Each leg of a ship's launching frame is a welded box. A ram pulls on a bracket outside it and tries to twist the box out of square; an internal plate must prevent that.

1. Clear inside of the box: 598 mm between its side walls, 700 mm between its front and back faces. All four walls are 16 mm steel.
2. The ram's line lies 675 mm from the box's centre. Its pull square to the leg is up to 345 kN.
3. The plate goes in while the front face is still off, and can be welded to the two side walls.
4. Air and paint must be able to pass along the leg.
5. Two stations in each of two legs: four pieces a year.

Twist is what matters here: 345 kN × 0.675 m = 233 kN m. In a closed box with mean sides of 614 and 716 mm that is a shear flow of 233,000,000 / (2 × 614 × 716) = 265 N/mm.

A flat plate that fills the section keeps the corners square, so I cut a 598 × 700 mm rectangle from S355. It is 16 mm thick like the walls, so both sides of each weld match.

A 300 mm hole in the middle lets air and paint through and saves about 9 kg. It leaves 298 mm of plate across the narrow way. If the diaphragm had to carry the full flow, the shear there would be 265 × 598 / (298 × 16) = 33 MPa, which is low for this steel.

The plate has no flanges or slots: edge welds to the side walls are enough, and they are made from the open front.

CAD program (CadQuery, mm):

```python
"""Leg diaphragm. x is measured from the middle of the launching frame, so the box's centre lies at x = 3785."""

import cadquery as cq

BOX_T = 16
LEG_D = 700
LEG_OUT = (4100, 6000)
LEG_IN = (3470, 6600)

result = (
    cq.Workplane("XY", origin=((LEG_IN[0] + LEG_OUT[0]) / 2, 0, 0))
    .rect(LEG_OUT[0] - LEG_IN[0] - 2 * BOX_T, LEG_D)
    .circle(300 / 2)
    .extrude(BOX_T)
)
```
